This part closes a sewer crawler's hull from above and carries its camera lift and lowering handle. Datum: the middle axle's centre, y rearward, z up, mm.

- Hull: flat top at z 31, opening 54 wide from y −88 to 122, seal in the hull. M3 threads at x ±34 (y −78, −18, 30, 66) and x ±29.5 (y 125.5).
- Handle: pivots at y −39, z 42, arms outside x ±37.2; 300 N in all.
- Lift's lower arms: pivoted and clamped at y 80, z 42.5 against faces at x ±28, by M6 screws at 5 kN.
- Lift's upper arm: a channel 24 wide inside, ceiling at z 66, on a 4 mm pin at y 119, z 58.
- Beneath that channel: a beacon 10 wide, 11.5 high, at x 6.5 from y 5 to 97, with M3 threads at y 30 and 60 and its lead at y 45.
- Camera's cable, 4.7 thick: comes along the channel at x −4, z 59.5, and is potted into a 7 mm bore against the water; its cores go on down into the hull.
- Stop screws: M4 for the lower arms at y 91, z 39, in the faces at x ±28; M5 for the handle to rest on at y 102.6, z 48.7, in faces at x ±34.
- Rear camera, 47.8 × 13.8, at z 44, with a 10 mm spigot, and M3 threads in both ends at y 133.5.
- Inside: a converter up to z 36.7, and wiring.
- Water: 5 m deep.

Pivots at three heights have to agree with one sealing face, so I mill everything from one block of 6061-T6.

The roof lies at z 53, which puts the beacon's top at 64.5, under the channel's 66. The flat roof and the side walls ahead of the lower arms are 3 mm. Over a span of 44 mm, 0.5 bar bends the roof with less than 10 MPa, even at the 0.75 mm seal recesses under the beacon.

At the lower arms the wall swells into bosses 17 mm thick. Their M6 threads are 13.1 deep and stay blind, with 1 mm left under the drill's point, so no water follows the screws.

The handle hangs on two lugs 5.5 mm thick. A ring groove, 12 mm outside and 2.5 deep, takes each pivot bush: 150 N on 30 mm² is 5 MPa, and the bush's screw carries none of it.

A post 23.8 mm wide fits between the channel's sides and holds its pin.

CAD program (FreeCAD, mm):

```python
"""Top cover. The bail is the handle; links and spine are the lift's lower arms and upper arm."""

import math
import FreeCAD as App
import Part
from FreeCAD import Vector

SIDES = (1, -1)
UP, DOWN, AHEAD, ASTERN = (0, 0, 1), (0, 0, -1), (0, -1, 0), (0, 1, 0)
PITCH = {1.6: 0.35, 2: 0.4, 2.5: 0.45, 3: 0.5, 4: 0.7, 5: 0.8, 6: 1}
CLEAR = {1.6: 1.8, 2: 2.2, 2.5: 2.7, 3: 3.4, 4: 4.5, 5: 5.5, 6: 6.6}
CAP_HEAD = {1.6: 3, 2: 3.8, 2.5: 4.5, 3: 5.5, 4: 7, 5: 8.5, 6: 10}
GROOVE = {1: (1.5, 0.75), 1.5: (2, 1.15)}
LEAD_IN = 0.4  # at a seat's mouth, unless the seat sets its own, as all do here
HULL_Y = 131
HULL_Z = 31
ROOM_FRONT = -88
ROOM_REAR = 122
NOTCH_Y = -96
TOP_X = 25
FLANGE_X = 37
FLANGE_Z = 35
ROOF_Z = 53
STERN_X, STERN_FRONT, STERN_Y, STERN_Z = 34, 98, 138, 57
RAMP_END, CEILING_Z = -46, 50  # the roof slopes down under the spine's front joint
TOP_SCREWS = [(s * 34, y) for s in SIDES for y in (-78, -18, 30, 66)]
STERN_SCREWS = [(s * 29.5, 125.5) for s in SIDES]
BEACON_X = 6.5
BEACON_SCREWS, BEACON_LEAD = [(BEACON_X, y) for y in (30, 60)], (BEACON_X, 45)
BAIL_PIVOT = (-39, 42)
BAIL_ANGLE = 8.5
BAIL_H = 20
LUG_T = 5.5
BUSH_D = 12
SPIGOT_BORE = 7
SPIGOT_L = 2.5
REAR_CAMERA = (133.5, 44)
REAR_SPIGOT_D = 10
LINK_X = 28
LINK_REAR = (80, 42.5)
LIFT_STOP = (91, LINK_REAR[1] - CAP_HEAD[4] / 2)
SLEEVE_D = 8
SLEEVE_SEAT = 1.5
SPINE_X = 15
SPINE_Z = 69
SPINE_WALL = 3
SPINE_REAR, SPINE_PIN_D, SIDE_PLAY, POST_Y = (119, 58), 4, 0.1, 99  # the spine straddles a post on the roof
FEED_X = -4
FEED_BORE = 7
WELL_D = 7.5
FEED_REAR = (110.5, 59.5)
TIGHT, FREE = -0.02, 0.02  # reamed holes: tight for the spine's m6 pin, free for the links' sleeves


def polar(r, angle, about=(0, 0)):
    return about[0] + r * math.cos(math.radians(angle)), about[1] + r * math.sin(math.radians(angle))


def on_bail(along, above):
    return polar(above, BAIL_ANGLE + 90, polar(along, BAIL_ANGLE, BAIL_PIVOT))


CHANNEL_X = SPINE_X - SPINE_WALL
BAIL_REST = on_bail(141, -(BAIL_H + CAP_HEAD[5]) / 2)


def outline(*points):
    """A face through corners (u, v). A third number rounds the corner, or chamfers it if negative."""
    corners = []
    for before, here, after in zip(points[-1:] + points[:-1], points, points[1:] + points[:1]):
        at, size = Vector(*here[:2]), here[2] if len(here) > 2 else 0
        back, on = (Vector(*before[:2]) - at).normalize(), (Vector(*after[:2]) - at).normalize()
        half = back.getAngle(on) / 2
        leg = size / math.tan(half) if size > 0 else -size
        crown = at + (back + on).normalize() * (size / math.sin(half) - size) if size > 0 else None
        corners.append((at + back * leg, crown, at + on * leg))
    edges = []
    for (start, crown, end), following in zip(corners, corners[1:] + corners[:1]):
        if (end - start).Length > 1e-6:
            edge = Part.LineSegment(start, end) if crown is None else Part.Arc(start, crown, end)
            edges.append(edge.toShape())
        if (following[0] - end).Length > 1e-6:
            edges.append(Part.LineSegment(end, following[0]).toShape())
    return Part.Face(Part.Wire(edges))


def oblong(u0, u1, v0, v1, corner=0):
    return outline((u0, v0, corner), (u1, v0, corner), (u1, v1, corner), (u0, v1, corner))


def both_sides(half):
    """A face from the corners of its right half."""
    return outline(*half, *((-p[0], *p[1:]) for p in half[::-1]))


def level(z):
    return App.Placement(Vector(0, 0, z), App.Rotation())


def flank(x):
    """The plane across X, with sketch coordinates (y, z)."""
    return App.Placement(Vector(x, 0, 0), App.Rotation(Vector(0, 1, 0), Vector(0, 0, 1), Vector(1, 0, 0), "ZXY"))


def extrude(plane, face, amount):
    """Places a face on a plane and extrudes it along the plane's normal."""
    return face.extrude(Vector(0, 0, amount)).transformed(plane.toMatrix())


def facing(point, way):
    return App.Placement(Vector(*point), App.Rotation(Vector(0, 0, 1), Vector(*way)))


def at_level(z, points):
    return [(u, v, z) for u, v in points]


def cutter(*points):
    """A turned piece, through corners (diameter, z)."""
    corners = [Vector(d / 2, 0, z) for d, z in points]
    return Part.Face(Part.makePolygon(corners + corners[:1])).revolve(Vector(0, 0, 0), Vector(0, 0, 1), 360)


def plain(d, depth):
    return cutter((0, 0), (d, 0), (d, -depth), (0, -depth))


def seat_bore(d, depth, lead=LEAD_IN):
    return cutter((0, 0), (d + 2 * lead, 0), (d, -lead), (d, -depth), (0, -depth))


def tapped(m, depth):
    """A blind thread, with its tap drill going two pitches deeper."""
    core, floor = m - PITCH[m], -depth - 2 * PITCH[m]
    return cutter((0, 0), (m, 0), (m, -depth), (core, -depth), (core, floor), (0, floor - core / 2 * math.tan(math.radians(20))))


def countersunk(m, depth):
    return cutter((0, 0), (2.24 * m, 0), (CLEAR[m], (CLEAR[m] - 2.24 * m) / 2), (CLEAR[m], -depth), (0, -depth))


def counterbored(m, depth, sink):
    return cutter((0, 0), (CAP_HEAD[m] + 0.5, 0), (CAP_HEAD[m] + 0.5, -sink), (CLEAR[m], -sink), (CLEAR[m], -depth), (0, -depth))


def holes(hole, way, points):
    """The cutters for a hole at each point of a face that looks along way."""
    return [hole.transformed(facing(point, way).toMatrix()) for point in points]


solids, cuts = [], []
front = NOTCH_Y + 0.2
solids.append(extrude(level(HULL_Z), both_sides([(FLANGE_X, front, 3), (FLANGE_X, HULL_Y - 8, 3), (STERN_X, HULL_Y - 1)]), FLANGE_Z - HULL_Z))
wall = [(TOP_X, front), (TOP_X, 66, 4), (LINK_X, 72, 2), (LINK_X, STERN_FRONT, 3.2), (STERN_X, STERN_FRONT, 1), (STERN_X, STERN_Y, 1)]
solids.append(extrude(level(HULL_Z), both_sides(wall), ROOF_Z - HULL_Z))
cuts.append(extrude(flank(-TOP_X), outline((front, FLANGE_Z), (RAMP_END, ROOF_Z), (front, ROOF_Z)), 2 * TOP_X))
top = SPINE_Z - SPINE_WALL - 0.5
post = outline((POST_Y, ROOF_Z), (132, ROOF_Z), (132, 61), (120, top), (POST_Y, top))
solids.append(extrude(flank(SIDE_PLAY - CHANNEL_X), post, 2 * (CHANNEL_X - SIDE_PLAY)))
y, z = BAIL_PIVOT
lug = outline((y - 30, HULL_Z), (y - 30, FLANGE_Z), (y - 10, z + 10.5, 10), (y + 11, z + 10.5, 10), (y + 11, HULL_Z))
for s in SIDES:
    out = (s, 0, 0)
    solids.append(extrude(level(ROOF_Z), oblong(s * 20, s * STERN_X, STERN_FRONT, STERN_Y, 1), STERN_Z - ROOF_Z))
    cuts.append(extrude(level(SPINE_REAR[1] - 3.2), oblong(s * 20, s * STERN_X, SPINE_REAR[0] - 4, STERN_SCREWS[0][1]), 5))  # lets the spine's pin in
    solids.append(extrude(flank(s * FLANGE_X), lug, -s * LUG_T))
    cuts += holes(plain(BUSH_D, SPIGOT_L).cut(plain(SPIGOT_BORE, SPIGOT_L)), out, [(s * FLANGE_X, y, z)])
    cuts += holes(plain(4, LUG_T), out, [(s * FLANGE_X, y, z)])
    for hole in (seat_bore(SLEEVE_D + FREE, SLEEVE_SEAT, 0.2), tapped(6, 13.1)):
        cuts += holes(hole, out, [(s * LINK_X, *LINK_REAR)])
    cuts += holes(tapped(4, 6.1), out, [(s * LINK_X, *LIFT_STOP)])
    cuts += holes(tapped(5, 9), out, [(s * STERN_X, *BAIL_REST)])
    cuts += holes(countersunk(3, 11), out, [(s * STERN_X, *REAR_CAMERA)])
# The ceiling steps up under the ramp; above the converter, two bosses take the links' screws
plain_side, boss_side = [(19, 66, 7)], [(11, 75, 6), (11, 90, 6), (19, 101, 7)]
room = []
for start, ceiling, side in ((ROOM_FRONT, FLANGE_Z, plain_side), (-81, 37.2, plain_side), (-72, 41, boss_side), (-61, 45, boss_side), (RAMP_END, CEILING_Z, boss_side)):
    room.append(extrude(level(HULL_Z), both_sides([(22, start, 6.5), (22, 58, 7), *side, (19, ROOM_REAR, 6.5)]), ceiling - HULL_Z))
cuts.append(room[0].multiFuse(room[1:]).removeSplitter())
stern = App.Placement(Vector(0, STERN_Y, 0), App.Rotation(Vector(1, 0, 0), 90))
cuts.append(extrude(stern, oblong(-24, 24, REAR_CAMERA[1] - 7, REAR_CAMERA[1] + 7, 3.2), 9))  # rear camera
cuts += holes(seat_bore(REAR_SPIGOT_D, STERN_Y - 9 - ROOM_REAR, 0.8), ASTERN, [(0, STERN_Y - 9, REAR_CAMERA[1])])
cuts += holes(plain(CLEAR[3], FLANGE_Z - HULL_Z), UP, at_level(FLANGE_Z, TOP_SCREWS))
cuts += holes(counterbored(3, STERN_Z - HULL_Z, 7), UP, at_level(STERN_Z, STERN_SCREWS))
for hole in (plain(CLEAR[3], ROOF_Z - CEILING_Z), plain(8.1, GROOVE[1][1])):  # each with an O-ring under the beacon
    cuts += holes(hole, UP, at_level(ROOF_Z, [*BEACON_SCREWS, BEACON_LEAD]))
cuts += holes(seat_bore(SPINE_PIN_D + TIGHT, 2 * CHANNEL_X, 0.3), (1, 0, 0), [(CHANNEL_X - SIDE_PLAY, *SPINE_REAR)])
cuts += holes(plain(WELL_D, top - 2 - CEILING_Z), DOWN, [(FEED_X, FEED_REAR[0], CEILING_Z)])
cuts += holes(plain(FEED_BORE, FEED_REAR[0] - POST_Y), AHEAD, [(FEED_X, POST_Y, FEED_REAR[1])])

cover = solids[0].multiFuse(solids[1:]).removeSplitter()
for cut in cuts:
    cover = cover.cut(cut)

result = cover.removeSplitter()
Part.show(result)
```
